- Clamps an aluminium side cheek to the end of a pin behind it, and covers the hole.
- Datum: the cheek's outer face, on the pin's axis.
- At two places the cheek has a slot, 14.1 x 8.1 mm. The 8 mm pin may be clamped at either end, so the slot can reach 10 mm from the datum axis.
- At the other two the hole is round, 10 mm.
- Every pin ends 0.3 mm below the cheek's face and has an M5 thread, 12 mm deep.
- The nearest neighbouring disc has its axis 46 mm away, at the closest setting.
- Clamping force: about 5 kN. Sleeves and hands brush past, so nothing may stick out of it.
- 240 a year, all alike.

The slot decides the diameter. It can run 10 mm out from the screw, so a 36 mm disc still overlaps its end by 8 mm. Two discs at their closest keep 10 mm between them. Over the slot, 5 kN spread on about 918 mm² press on the aluminium with 5.4 MPa, which won't mark it.

The disc is 6 mm thick. A countersunk M5 screw sinks flush, with about 3 mm of metal left below the cone to bridge the slot. An M5 x 16 then reaches 9.7 mm into the pin, inside its 12 mm thread.

The same disc serves the round holes, so there is one part to stock. It is turned and parted off a bar. Stainless 303 cuts cleanly and needs no coating that a hex key or the clamping would scrape off. The outer rim has a 0.5 mm chamfer for sleeves and hands.

The part in OpenSCAD (millimetres):

```openscad
// Root disc.

$fn = 96;

CLEAR = [[3, 3.4], [4, 4.5], [5, 5.5], [6, 6.6], [8, 9], [10, 11]];
COUNTERSINK = 2.24;  // head of ISO 10642, in thread diameters
LEAD = 0.5;  // chamfer of the disc's outer rim
ROOT_DISC = [36, 6];
eps = 0.01;

// A hole down from the origin, with its countersink at the top.
module countersunk(d, depth) {
    rim = COUNTERSINK * d / 2;
    hole = lookup(d, CLEAR) / 2;
    rotate_extrude()
        polygon([
            [0, eps], [0, -depth - eps], [hole, -depth - eps],
            [hole, hole - rim], [rim, 0], [rim, eps]
        ]);
}

module clamp_disc(d, t, screw) {
    difference() {
        rotate_extrude()
            polygon([[0, 0], [d / 2, 0], [d / 2, t - LEAD], [d / 2 - LEAD, t], [0, t]]);
        translate([0, 0, t])
            countersunk(screw, t);
    }
}

clamp_disc(ROOT_DISC[0], ROOT_DISC[1], 5);
```
